Behind a servo motor's stator, this piece carries the rear bearing, a brake and an angle sensor, and encloses the plugs. Measure from its front joint. There it meets a 160 mm socket and M8 threads at x -48, y 82, repeated every 90 degrees, and a hole for a 4 mm dowel at x 48, y 82; M10 screws on a 200 mm circle at 45 degrees must stay reachable past it. The 124 mm brake ends at 5 mm and has three M5 threads at 54 mm radius, at 90, 210 and 330 degrees, and a hole for a 4 mm dowel on the same radius at 30 degrees. A steel bearing ring, 70 mm outside and 20 long, ends at 25.3 mm. The 52.4 mm sensor runs from 28 mm to a shoulder at 39. A cover with a 160 mm spigot closes the end at 56 mm, held by M5 screws at x 48, y 82 and every 90 degrees from there. A wired 33 by 9 mm connector must pass beside the brake. One side takes a cable gland: oval seat 68 by 46, opening 32.5, two M5 threads 52 apart. Foundry dust and splash; 1,500 a year.

Bearing, brake and sensor must share one axis, so a single A356 casting holds all three seats on one hub and shield. Gravity die casting forms the deep room behind the shield with draft and a few fillets, and turning then finishes the seats.

The shield is 6 mm thick. Four ribs run from hub to wall, and each carries a boss: three for a connector bracket, one for the earth screw. A 12 by 36 mm window lets the wired connector through.

Outside, the corners keep to 89 mm radius, which leaves the M10 heads free. The M8 screws clamp 10 mm ears, and coves in the wall behind them give the key a straight way in.

The hub face stops 0.2 mm short of the sensor's shoulder, so that a clamp bears on the sensor first. The gland's M5 holes are blind, so water cannot follow the threads.

The part in CadQuery (millimetres):

```python
"""Rear housing."""

import math
import cadquery as cq

SIZE = 180
WALL_R = 89
LOBE_R = 8
LOBE_SIDE = 48
LOBE_OUT = SIZE / 2 - LOBE_R
LOBE_BLEND = 5
TIE_AT = (-LOBE_SIDE, LOBE_OUT)  # every second lobe takes a screw of the end shields
COVER_SCREW_AT = (LOBE_SIDE, LOBE_OUT)  # the lobes between them take the cover's screws
DOWEL_AT = COVER_SCREW_AT
DOWEL_D = 4
DOWEL_HOLE = 7
STOCK = 1.5  # on cast faces that are machined
DRAFT, CORE_DRAFT = 1, 3  # degrees
LEAD_IN = 0.5
BREAK = 0.3
NIP = 0.2  # what a clamped ring stands proud of its seat
CLEARANCE = {4: 4.5, 5: 5.5, 8: 9}  # ISO 273 medium
PITCH = {4: 0.7, 5: 0.8, 8: 1.25, 12: 1.75}  # ISO metric coarse
SPIGOT_D, SPIGOT_BORE, SPIGOT_L = 160, 150, 8
SPIGOT_PLAY = 0.02  # H7/js6: the end shields centre the bearings, and their screws draw them home
JOINT_RING_D = 156
JOINT_GROOVE_AT, JOINT_GROOVE_W = 2.8, 3.4  # from the shoulder
SOCKET_LEAD_L = 2.5  # at 20 degrees
BEARING_LINER_T = 4
RIB_T = 6
CAST_FILLET = 3
BORE_SLIP = 0.03
REAR_L = 56
EAR_T, COVE_R, COVE_EDGE_R = 10, 7.5, 3.5
SPOT_FACE_D, SPOT_DEPTH = 14, 1
PORT_W, PORT_L, PORT_END_R, PORT_Z = 68, 46, 18, 30
PORT_FLOOR, PORT_D, PORT_DEPTH = 87.5, 32.5, 13
PORT_RING_SEAT = (35.2, 3.2)
GLAND_SCREW_AT, GLAND_THREAD_L = 26, 8  # two blind M5 hold the cable gland
SHIELD_Z, SHIELD_T, BRAKE_SEAT_L, BRAKE_PLAY = 5, 6, 2, 0.1
SHIELD_BACK = SHIELD_Z + SHIELD_T
ROOM_D = 154  # at the shield
REAR_BEARING = (30, 62, 16)  # 6206
REAR_BEARING_Z = 6
WAVE = (52.3, 61.6, 0.7, 2.8)  # bore, outside, strip, working height; 5.5 high when free
WAVE_SHIM = (50, 62, 0.5)  # DIN 988, keeps the spring off the aluminium
WAVE_Z = REAR_BEARING_Z + REAR_BEARING[2]
WAVE_SEAT_Z = WAVE_Z + WAVE[3] + WAVE_SHIM[2]
REAR_LINER_D = REAR_BEARING[1] + 2 * BEARING_LINER_T
REAR_HUB_D, REAR_HUB_BORE = 80, 46
BOSS_D, BOSS_AT, BOSS_THREAD_L = 14, 58, 11
RIB_Z, RIB_FILLET = 19, 2
BRACKET_ANGLES, BRACKET_Z = (150, 270, 390), 35
EARTH_ANGLE, EARTH_Z = 120, 21
LEAD_WINDOW, LEAD_WINDOW_AT, LEAD_ANGLE = (12, 36, 3.5), 67, 240  # passes the wired sockets beside the brake: width, length, corner
COVER_THREAD_L = 11  # M5
BRAKE_D = 124
BRAKE_SCREW_AT = 54
BRAKE_SCREW_ANGLES = (90, 210, 330)
BRAKE_SPOT_D, BRAKE_DOWEL_ANGLE = 10, 30
RESOLVER_D = 52.4
RESOLVER_Z = 28
RESOLVER_FLANGE_L = 11
CLAMP_Z = RESOLVER_Z + RESOLVER_FLANGE_L
REAR_HUB_Z = CLAMP_Z - NIP
CLAMP_SCREW_AT = 33
CLAMP_THREAD_L = 8.5
BEYOND = 2 * SIZE  # a diameter clear of every piece


def polar(radius, angle):
    return radius * math.cos(math.radians(angle)), radius * math.sin(math.radians(angle))


def spun(point, angle):
    """A point turned about the axis."""
    return polar(math.hypot(*point), math.degrees(math.atan2(point[1], point[0])) + angle)


def pinwheel(point):
    return [spun(point, angle) for angle in (0, 90, 180, 270)]


def chamfered(outline):
    """The corners of a turned outline, with each chamfer as two of them."""
    corners = []
    for k, (d, z, *size) in enumerate(outline):
        for other in (outline[k - 1], outline[(k + 1) % len(outline)]) if size else ():
            share = size[0] / math.hypot((other[0] - d) / 2, other[1] - z)
            corners.append((d + (other[0] - d) * share, z + (other[1] - z) * share))
        if not size:
            corners.append((d, z))
    return corners


def turned(outline):
    """The solid of revolution of an outline in diameters and heights."""
    points = [(d / 2, z) for d, z in chamfered(outline)]
    return cq.Workplane("XZ").polyline(points).close().revolve(360, (0, 0, 0), (0, 1, 0))


def opened(d, depth, angle=CORE_DRAFT):
    """A diameter after depth of draft."""
    return d + 2 * depth * math.tan(math.radians(angle))


def drill_depth(thread, length):
    return length + 3 * PITCH[thread]


def drill_point(d):
    return d / 2 / math.tan(math.radians(70))


def drilled(d, depth, mouth):
    """A blind hole from z = 0 downward, with its drill point."""
    return turned([(0, 0), (d + 2 * mouth, 0), (d, -mouth), (d, -depth), (0, -depth - drill_point(d))])


def tapped(thread, length):
    """A blind tapped hole from z = 0 downward."""
    core, depth = thread - PITCH[thread], drill_depth(thread, length)
    return turned([
        (0, 0), (thread + 2 * BREAK, 0), (thread, -BREAK), (thread, -length),
        (core, -length), (core, -depth), (0, -depth - drill_point(core)),
    ])


def spigot_outline(z, way, play=SPIGOT_PLAY):
    """From the shoulder at z out to the spigot's bore; way is 1 if it points to the rear."""
    d, end = SPIGOT_D - play, z + way * SPIGOT_L
    return [(d, z), (d, end, LEAD_IN), (SPIGOT_BORE, end, LEAD_IN)]


def socket_mouth(z, way):
    """The 20 degree lead-in for a spigot's O-ring; way points into the bore."""
    return [(opened(SPIGOT_D, SOCKET_LEAD_L, 20), z), (SPIGOT_D, z + way * SOCKET_LEAD_L)]


def arc(centre, radius, start, end):
    """Start, middle and end of an arc; it runs clockwise if end is the smaller angle."""
    return [(centre[0] + x, centre[1] + y) for x, y in (polar(radius, angle) for angle in (start, (start + end) / 2, end))]


def drawn(z, parts):
    """A closed outline of arcs and single corners, with lines across the gaps."""
    at = parts[0][0]
    outline = cq.Workplane("XY", origin=(0, 0, z)).moveTo(*at)
    for first, *rest in parts:
        if math.dist(at, first) > 1e-6:
            outline = outline.lineTo(*first)
        if rest:
            outline = outline.threePointArc(*rest)
        at = rest[-1] if rest else first
    return outline.close()


# centre of the blend between a lobe and the round wall
BLEND_X = LOBE_SIDE + LOBE_R + LOBE_BLEND
BLEND_Y = math.sqrt((WALL_R + LOBE_BLEND) ** 2 - BLEND_X**2)
BLEND_ANGLE = math.degrees(math.atan2(BLEND_Y, BLEND_X))


def body_section(inset):
    """A quarter of the housing, out from the axis; behind the ears, a cove takes the place of each screw's lobe."""
    # the lip between cove and round wall
    lip_r, lip_reach, tie_r = WALL_R - COVE_EDGE_R, COVE_R + COVE_EDGE_R, math.hypot(*TIE_AT)
    lip_angle = math.degrees(math.atan2(TIE_AT[1], TIE_AT[0]) + math.acos((lip_r**2 + tie_r**2 - lip_reach**2) / (2 * lip_r * tie_r)))
    lip_at = polar(lip_r, lip_angle)
    lip_way = math.degrees(math.atan2(lip_at[1] - TIE_AT[1], lip_at[0] - TIE_AT[0]))
    return [
        [(0, 0)],
        arc((BLEND_X, BLEND_Y), LOBE_BLEND + inset, 180 + BLEND_ANGLE, 180),
        arc(COVER_SCREW_AT, LOBE_R - inset, 0, 90),
        arc((TIE_AT[0] + lip_reach, SIZE / 2 - COVE_EDGE_R), COVE_EDGE_R - inset, 90, 180),
        arc(TIE_AT, COVE_R + inset, 0, lip_way),
        arc(lip_at, COVE_EDGE_R - inset, 180 + lip_way, lip_angle),
        arc((0, 0), WALL_R - inset, lip_angle, 90 + BLEND_ANGLE),
    ]


def ear_section(inset):
    """A screw's lobe, with a root that lies inside the body."""
    return [
        [(0, LOBE_SIDE)],
        [(0, SIZE / 2 - inset)],
        arc(TIE_AT, LOBE_R - inset, 90, 180),
        arc((-BLEND_X, BLEND_Y), LOBE_BLEND + inset, 0, -BLEND_ANGLE),
        [polar(LOBE_SIDE, 180 - BLEND_ANGLE)],
    ]


def cast_walls(section, top):
    """A section drawn up from the parting, which lies in the joint face's stock."""
    inset = (STOCK + top) * math.tan(math.radians(DRAFT))
    lower, upper = drawn(-STOCK, section(0)).val(), drawn(top, section(inset)).val()
    return cq.Workplane(obj=cq.Solid.makeLoft([lower, upper], True))


def port_section():
    """The cable port's oval of four arcs."""
    end, half = PORT_W / 2 - PORT_END_R, PORT_L / 2
    side_r = (end**2 + half**2 - PORT_END_R**2) / (2 * (half - PORT_END_R))
    x, y = polar(PORT_END_R, math.degrees(math.atan2(side_r - half, end)))
    x += end
    return (
        cq.Workplane(PORT_PLANE)
        .moveTo(x, -y)
        .threePointArc((PORT_W / 2, 0), (x, y))
        .threePointArc((0, half), (-x, y))
        .threePointArc((-PORT_W / 2, 0), (-x, -y))
        .threePointArc((0, -half), (x, -y))
        .close()
    )


BRAKE_HOLES = [polar(BRAKE_SCREW_AT, angle) for angle in BRAKE_SCREW_ANGLES]
BRAKE_DOWEL_AT = polar(BRAKE_SCREW_AT, BRAKE_DOWEL_ANGLE)
BRACKET_HOLES = [polar(BOSS_AT, angle) for angle in BRACKET_ANGLES]
EARTH_HOLE = polar(BOSS_AT, EARTH_ANGLE)
CLAMP_HOLES = [(CLAMP_SCREW_AT, 0), (-CLAMP_SCREW_AT, 0)]
COVER_SOCKET_Z = REAR_L - SPIGOT_L - LEAD_IN
REAR_FACE = [(BEYOND, 0), *spigot_outline(0, -1)]
REAR_BORE = [
    (SPIGOT_BORE, SHIELD_Z - BRAKE_SEAT_L), (BRAKE_D + BRAKE_PLAY, SHIELD_Z - BRAKE_SEAT_L, LEAD_IN), (BRAKE_D + BRAKE_PLAY, SHIELD_Z), (REAR_LINER_D, SHIELD_Z, LEAD_IN),
    (REAR_LINER_D, WAVE_SEAT_Z), (REAR_HUB_BORE, WAVE_SEAT_Z), (REAR_HUB_BORE, RESOLVER_Z),
]
RESOLVER_SEAT = [(RESOLVER_D + BORE_SLIP, RESOLVER_Z), (RESOLVER_D + BORE_SLIP, REAR_HUB_Z, LEAD_IN), (REAR_HUB_D + 10, REAR_HUB_Z)]
COVER_SOCKET = [(ROOM_D - 4, COVER_SOCKET_Z), (SPIGOT_D, COVER_SOCKET_Z), *reversed(socket_mouth(REAR_L, -1)), (BEYOND, REAR_L)]
PORT_PLANE = cq.Plane(origin=(0, PORT_FLOOR, PORT_Z), xDir=(-1, 0, 0), normal=(0, 1, 0))
PORT_BORE = [(0, 0), (PORT_RING_SEAT[0] + 2 * BREAK, 0), (PORT_RING_SEAT[0], -BREAK), (PORT_RING_SEAT[0], -PORT_RING_SEAT[1]), (PORT_D, -PORT_RING_SEAT[1]), (PORT_D, -PORT_DEPTH), (0, -PORT_DEPTH)]
GLAND_HOLES = [(GLAND_SCREW_AT, 0), (-GLAND_SCREW_AT, 0)]


def lead_window():
    """The window in the shield."""
    return (
        cq.Workplane("XY")
        .center(LEAD_WINDOW_AT, 0)
        .rect(LEAD_WINDOW[0], LEAD_WINDOW[1])
        .extrude(SHIELD_BACK + 1)
        .edges("|Z")
        .fillet(LEAD_WINDOW[2])
        .rotate((0, 0, 0), (0, 0, 1), LEAD_ANGLE)
    )


def shield_rib(top):
    """From hub to wall, with a boss on it that is faced at top."""
    inner, outer = (REAR_HUB_D - RIB_T) / 2, ROOM_D / 2 + RIB_T
    half, boss_r = RIB_T / 2, opened(BOSS_D, top - SHIELD_BACK) / 2
    # centres of the fillets between rib and boss
    y = half + CAST_FILLET
    x = math.sqrt((boss_r + CAST_FILLET) ** 2 - y**2)
    way = math.degrees(math.atan2(y, x))
    plan = [
        arc((outer - half, 0), half, -90, 90),
        arc((BOSS_AT + x, y), CAST_FILLET, 270, 180 + way),
        arc((BOSS_AT, 0), boss_r, way, 180 - way),
        arc((BOSS_AT - x, y), CAST_FILLET, -way, -90),
        arc((inner + half, 0), half, 90, 270),
        arc((BOSS_AT - x, -y), CAST_FILLET, 90, way),
        arc((BOSS_AT, 0), boss_r, 180 + way, 360 - way),
        arc((BOSS_AT + x, -y), CAST_FILLET, 180 - way, 90),
    ]
    foot = cq.selectors.BoxSelector(
        (inner, -(BOSS_D + RIB_T) / 2, SHIELD_BACK - 0.1), (outer, (BOSS_D + RIB_T) / 2, SHIELD_BACK + 0.1)
    )
    return (
        cq.Workplane("XY", origin=((inner + outer) / 2, 0, SHIELD_BACK))
        .rect(outer - inner + RIB_T, BOSS_D + 2 * RIB_T)
        .extrude(-1)
        .union(drawn(SHIELD_BACK, plan).extrude(RIB_Z - SHIELD_BACK, taper=CORE_DRAFT))
        .edges(foot)
        .fillet(RIB_FILLET)
        .union(cq.Workplane(obj=cq.Solid.makeCone(
            boss_r - BREAK, BOSS_D / 2 - BREAK, top + SPOT_DEPTH - SHIELD_BACK, cq.Vector(BOSS_AT, 0, SHIELD_BACK), cq.Vector(0, 0, 1)
        )))
    )


def rear_housing_casting():
    back, hub = REAR_L + STOCK, REAR_HUB_Z + STOCK
    # the stock for the spigot
    casting = cq.Workplane("XY", origin=(0, 0, -SPIGOT_L - STOCK)).circle(SPIGOT_D / 2 + STOCK).extrude(SPIGOT_L + STOCK)
    quarter = cast_walls(body_section, back).union(cast_walls(ear_section, EAR_T + SPOT_DEPTH))
    for angle in (0, 90, 180, 270):
        casting = casting.union(quarter.rotate((0, 0, 0), (0, 0, 1), angle))
    room = turned([
        (0, hub), (REAR_HUB_D, hub), (opened(REAR_HUB_D, hub - SHIELD_BACK, 2), SHIELD_BACK),
        (ROOM_D, SHIELD_BACK), (opened(ROOM_D, back - SHIELD_BACK, 2), back), (0, back),
    ])
    casting = casting.cut(room.faces("<Z").edges("%CIRCLE").fillet(CAST_FILLET))
    for angles, top in ((BRACKET_ANGLES, BRACKET_Z), ([EARTH_ANGLE], EARTH_Z)):
        rib = shield_rib(top)
        for angle in angles:
            casting = casting.union(rib.rotate((0, 0, 0), (0, 0, 1), angle))
    return casting


def level(z):
    return cq.Workplane("XY", origin=(0, 0, z))


def sunk(body, plane, places, tool):
    """The body with the tool's shape cut into it at each place on the plane."""
    return body.copyWorkplane(plane).pushPoints(places).cutEach(lambda loc: tool.val().moved(loc), True)


rear = rear_housing_casting().intersect(turned(REAR_FACE + REAR_BORE + RESOLVER_SEAT + COVER_SOCKET))

# the spigot's O-ring groove
rear = rear.cut(
    level(-JOINT_GROOVE_AT - JOINT_GROOVE_W).circle(JOINT_RING_D / 2 + 5).circle(JOINT_RING_D / 2).extrude(JOINT_GROOVE_W)
)

for places, z, d, hole in ((pinwheel(TIE_AT), EAR_T, SPOT_FACE_D, CLEARANCE[8]), (BRAKE_HOLES, SHIELD_BACK - SPOT_DEPTH, BRAKE_SPOT_D, CLEARANCE[5])):
    rear = rear.copyWorkplane(level(REAR_L)).pushPoints(places).cboreHole(hole, d, REAR_L - z)

rear = rear.cut(lead_window())

for places, z in ((BRACKET_HOLES, BRACKET_Z), ([EARTH_HOLE], EARTH_Z)):
    rear = rear.cut(level(z).pushPoints(places).circle(BOSS_D / 2 + 1).extrude(2))

for places, z, thread, length in (
    (BRACKET_HOLES, BRACKET_Z, 4, BOSS_THREAD_L), ([EARTH_HOLE], EARTH_Z, 5, BOSS_THREAD_L),
    (CLAMP_HOLES, REAR_HUB_Z, 4, CLAMP_THREAD_L), (pinwheel(COVER_SCREW_AT), REAR_L, 5, COVER_THREAD_L),
):
    rear = sunk(rear, level(z), places, tapped(thread, length))

dowel_hole = drilled(DOWEL_D, DOWEL_HOLE, BREAK).rotate((0, 0, 0), (1, 0, 0), 180)
for z, place in ((0, DOWEL_AT), (SHIELD_Z, BRAKE_DOWEL_AT)):
    rear = sunk(rear, level(z), [place], dowel_hole)

rear = rear.cut(port_section().extrude(SIZE / 2 - PORT_FLOOR))
rear = sunk(rear, cq.Workplane(PORT_PLANE), [(0, 0)], turned(PORT_BORE))
rear = sunk(rear, cq.Workplane(PORT_PLANE), GLAND_HOLES, tapped(5, GLAND_THREAD_L))

result = rear
```
